- Carries a robot's screen head, under 2 kg, and backs its stop button. Datum: middle of the spine plate's rear face; sizes go up, then rearward.
- Spine plate: tapped M6 at x = ±24, ±18 up.
- Neck cover: two M4 screws at x = ±31, 79 up.
- Head shell: four bosses on a 75 mm square, centred 211 up and 62 rearward. They face forward on a plane that leans back 25°.
- Circuit board in front of that plane: four points, 104 x 56 apart.
- The way into the head is 91 wide.
- Stop button and camera: M16 barrels at x = ±46, 126 rearward; the top plate they clamp has its underside 309.5 up.
- Load: a 500 N blow straight down on the button, without lasting bend.
- 1,500 a year.

The blow decides this piece. It lands 123 mm behind the upright part, so 500 N makes 62 N m there. At the upper row of spine screws the 88 mm strip keeps 75 mm of metal, and 75 x 4.76² / 6 = 282 mm³ gives about 220 MPa. S235 would be almost at its yield; S355 has a good third in hand.

One laser-cut strip, 4.76 thick, follows the whole path: upright against the spine, bent 25° for the screen, then bent again to a level ledge under button and camera. No joint lies between button and spine.

The width changes with the neighbours. It is 88 through the 91 mm opening and 120 behind the screen, where shell and board fasten. Above that it narrows to a 64 mm stalk, with the leads of button and camera beside it. The ledge widens again and has 16.2 holes, so their nuts clamp it together with the plastic top plate.

CAD program (CadQuery, mm):

```python
"""Head bracket. Its ledge takes a blow on the stop button straight to the spine.

The brief's datum is the origin, with Y up and Z rearward. HEAD_Y, HEAD_Z and their like are places on the robot, with Y forward and Z up from the floor.
"""

import math
import cadquery as cq

PLATE = 4.76
THIN_WALL = 2.5
CLEAR = {3: 3.4, 4: 4.5, 5: 5.5, 6: 6.6, 8: 9}  # clearance holes, ISO 273
PANEL_HOLE = 16.2
PLATE_BEND = 9
STANDOFF_D = 4.2
COLUMN_Y = 194
NECK_SCREWS = [(-31, 931), (31, 931)]
SPINE_Y = COLUMN_Y + PLATE
CROSS_H, HEAD_CROSS_Z = 60, 852
CROSS_SCREWS = [(x, y) for x in (-24, 24) for y in (-18, 18)]
HEAD_Y, HEAD_Z, HEAD_TILT = 143.5, 1066, 25
HEAD_H = 186
POD_TOP = 1164
BUTTON_X = 46
BUTTON_Y = 73
MOUNT_Z, MOUNT_HOLES, MOUNT_HALF, MOUNT_WAIST, MOUNT_REACH = 2.3, 75, 60, 44, 46  # VESA 75
STALK_HALF, LEDGE_L, LEDGE_TOP = 32, 25, POD_TOP - THIN_WALL  # the bracket goes on to a ledge under button and camera
ANDROID_SCREWS = [(x, y) for x in (-52, 52) for y in (-28, 28)]
TILT = math.radians(HEAD_TILT)
HEAD = cq.Plane(
    origin=(0, HEAD_Z - HEAD_CROSS_Z, SPINE_Y - HEAD_Y),
    xDir=(1, 0, 0),
    normal=(0, -math.sin(TILT), math.cos(TILT)),
)


def corners(x, y):
    return [(-x, -y), (-x, y), (x, -y), (x, y)]


MOUNT_SCREWS = corners(MOUNT_HOLES / 2, MOUNT_HOLES / 2)


def outline(*points):
    """A flat shape through (x, y) corners; a third number rounds that corner."""
    shape = cq.Sketch().polygon([p[:2] for p in (*points, points[0])])
    for x, y, radius in (p for p in points if len(p) > 2):
        shape = shape.vertices(cq.NearestToPointSelector((x, y, 0))).fillet(radius).reset()
    return shape


MOUNT_HEAD = cq.Workplane(HEAD).workplane(offset=MOUNT_Z)  # the leaning face, as the bracket sees it
MOUNT_BEND_Y = MOUNT_HEAD.plane.origin.y - MOUNT_HEAD.plane.origin.z / math.tan(TILT)

foot, top, outside = 2 - CROSS_H / 2, LEDGE_TOP - HEAD_CROSS_Z, MOUNT_HALF + 4
knee, tip = (top - MOUNT_BEND_Y) * math.tan(TILT), SPINE_Y - BUTTON_Y + LEDGE_L / 2
ledge = cq.Workplane(cq.Plane(origin=(0, top, SPINE_Y - BUTTON_Y), xDir=(1, 0, 0), normal=(0, 1, 0)))

# the bent sheet, with the inner corners of its two bends
inner_bend = (MOUNT_BEND_Y - PLATE * math.tan(TILT / 2), PLATE)
inner_knee = (top - PLATE, knee + PLATE * math.tan((math.pi / 2 - TILT) / 2))
bracket = (
    cq.Workplane("YZ", origin=(-MOUNT_HALF, 0, 0))
    .polyline([
        (foot, 0), (MOUNT_BEND_Y, 0), (top, knee), (top, tip),
        (top - PLATE, tip), inner_knee, inner_bend, (foot, PLATE),
    ])
    .close()
    .extrude(2 * MOUNT_HALF)
)
for (y, z), radius in [
    ((MOUNT_BEND_Y, 0), PLATE_BEND + PLATE),
    ((top, knee), PLATE_BEND + PLATE),
    (inner_bend, PLATE_BEND),
    (inner_knee, PLATE_BEND),
]:
    bracket = bracket.edges(cq.NearestToPointSelector((0, y, z))).fillet(radius)

# the waist that passes through the neck
bracket = (
    bracket.copyWorkplane(MOUNT_HEAD)
    .placeSketch(*[
        outline((side * MOUNT_WAIST, -HEAD_H - 80), (side * MOUNT_WAIST, -MOUNT_REACH - 20, 10), (side * outside, -MOUNT_REACH), (side * outside, -HEAD_H - 80))
        for side in (-1, 1)
    ])
    .cutBlind(HEAD_H)
)

# the stalk, with the leads of button and camera beside it
bracket = (
    bracket.copyWorkplane(MOUNT_HEAD)
    .placeSketch(*[
        outline((side * STALK_HALF, HEAD_H / 2), (side * STALK_HALF, MOUNT_REACH, 5), (side * outside, MOUNT_REACH), (side * outside, HEAD_H / 2))
        for side in (-1, 1)
    ])
    .cutBlind(PLATE + 1)
)

# the ledge and its panel holes
bracket = (
    bracket.copyWorkplane(ledge)
    .placeSketch(*[
        outline((side * STALK_HALF, 2 * LEDGE_L), (side * STALK_HALF, LEDGE_L / 2, 1.5), (side * outside, LEDGE_L / 2), (side * outside, 2 * LEDGE_L))
        for side in (-1, 1)
    ])
    .cutBlind(-LEDGE_L)
    .copyWorkplane(ledge)
    .pushPoints([(-BUTTON_X, 0), (BUTTON_X, 0)])
    .circle(PANEL_HOLE / 2)
    .cutBlind(-LEDGE_L)
)

# screw holes
for plane, places, d in [
    (cq.Workplane("XY"), CROSS_SCREWS, CLEAR[6]),
    (cq.Workplane("XY"), [(x, z - HEAD_CROSS_Z) for x, z in NECK_SCREWS], 4),
]:
    bracket = bracket.copyWorkplane(plane).pushPoints(places).circle(d / 2).cutBlind(PLATE)

# The holes in the leaning face run along Z of the bracket's leaning plane.
for places, d in [(MOUNT_SCREWS, CLEAR[4]), (ANDROID_SCREWS, STANDOFF_D)]:
    centres = [MOUNT_HEAD.plane.toWorldCoords(p) for p in places]
    bracket = bracket.copyWorkplane(MOUNT_HEAD).pushPoints(places).circle(d / 2).cutBlind(PLATE)

result = bracket
```
